The front end of a servo motor: it bolts to the machine and carries the main bearing. Stations run rearward from the mounting face.
- Machine side: 130 square flange, pilot 110 h7 and 5 high, four 9 mm holes on a 145 circle at the diagonals.
- Housing: joint at 14, bore 118.5, M5 threads at 34.5 and 58 from the axis, repeated every 90 degrees. The joint is sealed with 1.5 mm cord.
- Bearing 25 x 62 x 17, from 5 to 22, clamped by a flat plate with four M4 holes on a 73 circle.
- Shaft seal 25 x 40 x 7, from -4.5 to 2.5.
- Loads: 695 N across the bearing, 98 N along it, 22 N m of reaction.
- Coolant splash outside; nothing may stand above the mounting face except the pilot.
- 12,000 a year.

Flange, pilot, bearing seat and seal bore in one piece make a chunky shape, and 12,000 a year pays for a die. I cast it in A380 and turn only the fits and faces.

To keep the walls even, the pilot's face is recessed 3.5 mm round a 68 mm hub, with four diagonal ribs, and the back is cored out between the rim, spigot and screw bosses. Behind the recess is a 4.5 mm web with eight ribs.

The bearing seat ends at 21.8, so the ring stands 0.2 proud and the plate clamps the ring, not the casting. The spigot is 6 long, with a groove for the cord. The M5 heads sit in counterbores 7 deep, 2 mm under the mounting face. The mounting holes are cored with a taper and drilled to 9, so they open to nearly 11 at the face.

The part in build123d (millimetres):

```python
"""Front shield."""

import functools
import math
from build123d import *

FRAME = 130
FLANGE_T = 14
FLANGE_CORNER = 9
STOCK = 0.5  # on the machined faces of castings
LEAD_IN = 0.5
DRAFT = 1
CORE_DRAFT = 2
BLEND = 0.6
PILOT_D, PILOT_H = 110, 5
BOLT_CIRCLE, BOLT_HOLE, BOLT_MOUTH = 145, 9, 11
RECESS_D, RECESS_DEPTH, RECESS_SLOPE = 101, 3.5, 0.6
HUB_D = 68
FACE_RIB_W, FACE_RIB_H = 6, 2.7
SHIELD_SCREW = (34.5, 58)
FRONT_COUNTERBORE, FRONT_SCREW_SEAT = 11, 7
SHIELD_SCREW_HOLE = 5.5
FRONT_REGISTER_D, FRONT_SPIGOT_BORE = 118.5, 113  # the housing's bore, and the bore inside the spigot
SPIGOT_L = 6
SPIGOT_PLAY = 0.08  # H7/f7
GLAND_W = 2
GLAND_DEPTH = 1.2
GLAND_FROM = 1.8
WEB_T, RIB_T, BOSS_WALL = 4.5, 3, 4
FRONT_BEARING, FRONT_BEARING_AT = (25, 62, 17), 5  # 6305
SHOULDER_H, RELIEF, SEAL_BOSS_D = 3.2, 1, 46
SEAL, SEAL_AT, SEAL_LIP_D = (25, 40, 7), -4.5, 36  # DIN 3760
RETAINER_AT = FRONT_BEARING_AT + FRONT_BEARING[2]
FRONT_BOSS_END = RETAINER_AT - 0.2  # the bearing stands proud, so that the retainer clamps it
RETAINER_CIRCLE = 73
RETAINER_TAP_DEPTH = 10
LUG_D = 8
RIM_T, BOLT_BOSS_D, SCREW_BOSS_D = 2.2, 16, 15  # round the pockets that keep the shields' walls even
PITCH = {3: 0.5, 4: 0.7, 5: 0.8, 6: 1.0}


def tan(angle):
    return math.tan(math.radians(angle))


def polar(r, angle):
    return r * math.cos(math.radians(angle)), r * math.sin(math.radians(angle))


def turned(point, angle):
    c, s = polar(1, angle)
    return point[0] * c - point[1] * s, point[0] * s + point[1] * c


def pinwheel(point):
    return [turned(point, 90 * k) for k in range(4)]


def drill_depth(d, thread_l):
    """Full-diameter depth of the hole under a blind thread."""
    return thread_l + 3 * PITCH[d]


def outline(points, plane=Plane.XZ):
    """A closed sketch through points; a third number rounds that corner."""
    with BuildSketch(plane) as sketch:
        Polygon(*[p[:2] for p in points], align=None)
        for p in points:
            if len(p) > 2:
                fillet(sketch.vertices().sort_by_distance((*p[:2], 0))[0], p[2])
    return sketch.sketch


def is_corner(vertex, sketch):
    """Whether the sketch's outline has a kink at this vertex."""
    spot = Vector(vertex)
    a, b = (edge % end for edge in sketch.edges() for end in (0, 1) if (edge @ end - spot).length < 1e-4)
    return a.cross(b).length > 0.01


def tapped(d, thread_l):
    """Half section of a blind tapped hole that runs from the origin toward -z."""
    core, floor = (d - PITCH[d]) / 2, drill_depth(d, thread_l)
    return outline([(0, 0), (d / 2, 0), (d / 2, -thread_l), (core, -thread_l), (core, -floor), (0, -floor - core * tan(20))])


def blind_thread(d, thread_l):
    with BuildPart() as hole:
        revolve(tapped(d, thread_l), Axis.Z)
    return hole.part


def cored_lead(d, depth):
    """The tapered hole that a casting brings along for the tap drill."""
    mouth = (d - PITCH[d]) / 2
    with BuildPart() as hole:
        Cone(mouth - depth * tan(3.5), mouth, depth, align=(Align.CENTER, Align.CENTER, Align.MAX))
    return hole.part


def downward(z):
    return Plane((0, 0, z), x_dir=(1, 0, 0), z_dir=(0, 0, -1))


def spigot(d, face, way, length):
    """Outline (r, z) of a spigot with its O-ring groove, from the joint face to its end."""
    r, floor = (d - SPIGOT_PLAY) / 2, d / 2 - GLAND_DEPTH
    steps = [(r, 0), (r, GLAND_FROM), (floor, GLAND_FROM), (floor, GLAND_FROM + GLAND_W), (r, GLAND_FROM + GLAND_W), (r, length - LEAD_IN), (r - LEAD_IN, length)]
    return [(x, face + way * z) for x, z in steps]


def flange_pockets(depth):
    """Seen from behind the flange: all that lies between rim, spigot, bosses and their ribs."""
    with BuildPart() as pockets:
        with BuildSketch() as plan:
            RectangleRounded(FRAME - 2 * RIM_T, FRAME - 2 * RIM_T, FLANGE_CORNER - RIM_T)
            Circle(FRONT_REGISTER_D / 2 + 0.8, mode=Mode.SUBTRACT)
            Rectangle(FRAME, 20, mode=Mode.SUBTRACT)
            Rectangle(20, FRAME, mode=Mode.SUBTRACT)
            with Locations(*[(x, -y) for x, y in pinwheel(SHIELD_SCREW)]):
                Circle(SCREW_BOSS_D / 2, mode=Mode.SUBTRACT)
            with PolarLocations(BOLT_CIRCLE / 2, 4, 45):
                Circle(BOLT_BOSS_D / 2, mode=Mode.SUBTRACT)
                Rectangle(FLANGE_T, RIB_T, align=(Align.MAX, Align.CENTER), mode=Mode.SUBTRACT)
            fillet(plan.vertices().filter_by(lambda v: is_corner(v, plan.sketch_local)), 0.8)
        extrude(amount=depth, taper=CORE_DRAFT)
    return pockets.part


@functools.cache
def front_shield_casting():
    floor, back, end = RECESS_DEPTH - PILOT_H, RECESS_DEPTH - PILOT_H + WEB_T, FRONT_BOSS_END + STOCK
    seat, boss, ring = FRONT_BEARING[1] / 2, FRONT_BEARING[1] / 2 + BOSS_WALL, FRONT_SPIGOT_BORE / 2
    lean, lip, spigot_end = (end - back) * tan(CORE_DRAFT), SEAL_AT + SEAL[2] - STOCK, FLANGE_T + SPIGOT_L + STOCK
    with BuildPart() as casting:
        with BuildSketch(Plane.XY.offset(-STOCK)):
            RectangleRounded(FRAME, FRAME, FLANGE_CORNER)
        extrude(amount=FLANGE_T + 2 * STOCK, taper=DRAFT)
        Cylinder(ring + 1, 3 * FLANGE_T, mode=Mode.SUBTRACT)
        revolve(outline([
            (SEAL[1] / 2 - 0.25, -PILOT_H), (HUB_D / 2, -PILOT_H, 0.5), (HUB_D / 2 + RECESS_SLOPE, floor, 0.8),
            (RECESS_D / 2 - RECESS_SLOPE, floor, 0.8), (RECESS_D / 2, -PILOT_H, 0.5),
            (PILOT_D / 2 + STOCK, -PILOT_H), (PILOT_D / 2 + 0.7, -STOCK), (FRONT_REGISTER_D / 2 + 0.7, -STOCK),
            (FRONT_REGISTER_D / 2 + 0.7, FLANGE_T + STOCK), (FRONT_REGISTER_D / 2 + STOCK, spigot_end), (ring, spigot_end), (ring - lean, back, 1),
            (boss + lean, back, 1), (boss, end), (seat - 0.25, end), (seat - 0.8, FRONT_BEARING_AT + STOCK),
            (seat - SHOULDER_H, FRONT_BEARING_AT + STOCK), (seat - SHOULDER_H - 0.4, floor, 1),
            (SEAL_BOSS_D / 2 + 0.4, floor, 1), (SEAL_BOSS_D / 2, FRONT_BEARING_AT - RELIEF),
            (SEAL_LIP_D / 2 - 0.4, FRONT_BEARING_AT - RELIEF), (SEAL_LIP_D / 2 - 0.6, lip), (SEAL[1] / 2 - 0.7, lip)]), Axis.Z)
        # four ribs across the recess
        half, top = FACE_RIB_W / 2, floor - FACE_RIB_H
        rib = [(-half - RECESS_SLOPE, floor + STOCK), (-half, top, 0.6), (half, top, 0.6), (half + RECESS_SLOPE, floor + STOCK)]
        rib = extrude(outline(rib, Plane.YZ.offset(HUB_D / 2 - 2)), (RECESS_D - HUB_D) / 2 + 3, dir=(1, 0, 0), mode=Mode.PRIVATE)
        with PolarLocations(0, 4, 45):
            add(rib)
        fillet(casting.edges(Select.NEW), 0.5)
        # ribs behind the web, and lugs for the retainer's screws
        with BuildSketch(Plane.XY.offset(back - STOCK)):
            with PolarLocations((boss + ring) / 2, 8, 22.5):
                Rectangle(ring - boss + 1, RIB_T + 1)
        extrude(amount=FLANGE_T - back, taper=CORE_DRAFT)
        fillet(casting.edges(Select.NEW), BLEND)
        with Locations((0, 0, back - STOCK)), PolarLocations(RETAINER_CIRCLE / 2, 4):
            Cone((LUG_D + lean) / 2, LUG_D / 2, end - back + STOCK, align=(Align.CENTER, Align.CENTER, Align.MIN))
        fillet(casting.edges(Select.NEW).filter_by(lambda e: e.center().Z < end - 1), BLEND)
        with Locations((0, 0, end)), PolarLocations(RETAINER_CIRCLE / 2, 4):
            add(cored_lead(4, RETAINER_TAP_DEPTH), mode=Mode.SUBTRACT)
        # cored mounting holes, counterbores and pockets
        with BuildSketch(Plane.XY.offset(-STOCK)):
            with PolarLocations(BOLT_CIRCLE / 2, 4, 45):
                Circle(BOLT_MOUTH / 2)
        extrude(amount=FLANGE_T + 2 * STOCK, taper=5, mode=Mode.SUBTRACT)
        with BuildSketch(Plane.XY.offset(-STOCK)):
            with Locations(*pinwheel(SHIELD_SCREW)):
                Circle(FRONT_COUNTERBORE / 2)
        extrude(amount=FRONT_SCREW_SEAT + STOCK, taper=3.5, mode=Mode.SUBTRACT)
        with BuildSketch(Plane.XY.offset(FRONT_SCREW_SEAT)):
            with Locations(*pinwheel(SHIELD_SCREW)):
                Circle(SHIELD_SCREW_HOLE / 2 - 0.3)
        extrude(amount=FLANGE_T + STOCK - FRONT_SCREW_SEAT, taper=3.5, mode=Mode.SUBTRACT)
        with Locations(downward(FLANGE_T + STOCK)):
            add(flange_pockets(FLANGE_T - back), mode=Mode.SUBTRACT)
    return casting.part


seat, seal_end, past, inside = FRONT_BEARING[1] / 2, SEAL_AT + SEAL[2], RETAINER_AT + 1, FRONT_SPIGOT_BORE / 2 - 1
with BuildPart() as shield:
    add(front_shield_casting())
    # mounting face and pilot
    revolve(outline([(PILOT_D / 2 - 0.3, -PILOT_H), (PILOT_D / 2, 0.3 - PILOT_H), (PILOT_D / 2, 0), (FRAME, 0), (FRAME, -PILOT_H)]), Axis.Z, mode=Mode.SUBTRACT)
    # joint face, spigot and the end of the boss
    revolve(outline([
        (FRAME, FLANGE_T), *spigot(FRONT_REGISTER_D, FLANGE_T, 1, SPIGOT_L), (inside, FLANGE_T + SPIGOT_L), (inside, FRONT_BOSS_END),
        (0, FRONT_BOSS_END), (0, past), (FRAME, past)]), Axis.Z, mode=Mode.SUBTRACT)
    # seal bore and bearing seat
    revolve(outline([
        (0, -PILOT_H), (SEAL[1] / 2 + 1, -PILOT_H), (SEAL[1] / 2, 1 - PILOT_H), (SEAL[1] / 2, seal_end), (SEAL_LIP_D / 2, seal_end), (SEAL_LIP_D / 2, FRONT_BEARING_AT),
        (seat, FRONT_BEARING_AT), (seat, FRONT_BOSS_END - LEAD_IN), (seat + LEAD_IN, FRONT_BOSS_END), (0, FRONT_BOSS_END)]), Axis.Z, mode=Mode.SUBTRACT)
    with Locations((0, 0, FLANGE_T)):
        with PolarLocations(BOLT_CIRCLE / 2, 4, 45):
            Hole(BOLT_HOLE / 2)
        with Locations(*pinwheel(SHIELD_SCREW)):
            Hole(SHIELD_SCREW_HOLE / 2)
    with Locations((0, 0, FRONT_BOSS_END)), PolarLocations(RETAINER_CIRCLE / 2, 4):
        add(blind_thread(4, RETAINER_TAP_DEPTH), mode=Mode.SUBTRACT)

result = shield.part
```
